When a prosthetic finger bends at the knuckle, this link makes its middle joint bend along, degree for degree at the ends of travel.

Finger straight, knuckle hinge at (0, 0), x toward the tip, mm:
- One end turns on a fixed 3 mm hardened pin at (3.18, -3.18).
- The other turns on a like pin in the outer segment, at (32.18, 3.18). With the finger bent by 90°, that pin stands at (-3.18, 25.82).
- The 2.5 mm hinge pins at the knuckle and at the middle joint, (29, 0) when straight, cross the link's plane. It must clear both at either end of travel.
- It runs in slots 1.3 wide.
- A hard grip pulls it with 170 N.
- Sweat, no seals, greased at assembly.
- 120 a year, for two fingers of each hand.

The pins stand √(29² + 6.36²) = 29.7 mm apart at both ends of travel, so that is the length between the eyes.

A slot of 1.3 mm allows 1 mm of thickness, which calls for a strong sheet: stainless spring steel 301. A straight strip 2 mm wide would pass each hinge pin with under 0.2 mm. I shift it 0.7 mm to one side near one end and to the other side near the other, which gives about 0.85 mm. The offset costs bending: 170 N gives 85 MPa of pull plus 178 MPa of bending, about 263 MPa in all, well within this steel.

The eyes are 5 mm across with 3.05 mm holes. The laser cuts the outline; the holes are then drilled and reamed in a jig, because they are bearings and their spacing sets the joint's angle.

The model, in CadQuery:

```python
"""Coupling link. Origin at the centre of the eye on the knuckle's fixed pin, not at the hinge; X toward the other eye, Y toward the side to which the finger bends."""

import math
import cadquery as cq

LINK_L = {"index": 29, "middle": 34, "ring": 29, "little": 25, "thumb": 34}
EYE_PLAY = 0.05
CRANK_R = 4.5
CRANK_ANGLE = 45
CRANK_PIN_D = 3
COUPLER_HOLE = CRANK_PIN_D + EYE_PLAY
COUPLER_T = 1
COUPLER_W = 2
COUPLER_EYE = 5

CRANK = cq.Vector(
    CRANK_R * math.cos(math.radians(CRANK_ANGLE)),
    CRANK_R * math.sin(math.radians(CRANK_ANGLE)),
)  # on the outer link; the knuckle's lies opposite, at -Y


def coupler_length(length):
    return math.hypot(length, 2 * CRANK.y)


digit = "index"

length = coupler_length(LINK_L[digit])
spine = [(0, -0.3), (4, -0.7), (length - 4, 0.7), (length, 0.3)]  # cranked to pass both pivots; its eyes run greased on hardened pins
eyes = [(0, 0), (length, 0)]
link = (
    cq.Workplane("XY")
    .polyline([(x, y - COUPLER_W / 2) for x, y in spine] + [(x, y + COUPLER_W / 2) for x, y in reversed(spine)])
    .close()
    .extrude(COUPLER_T)
    .pushPoints(eyes)
    .circle(COUPLER_EYE / 2)
    .extrude(COUPLER_T)
    .pushPoints(eyes)
    .circle(COUPLER_HOLE / 2)
    .cutBlind(COUPLER_T)
)

result = link
```
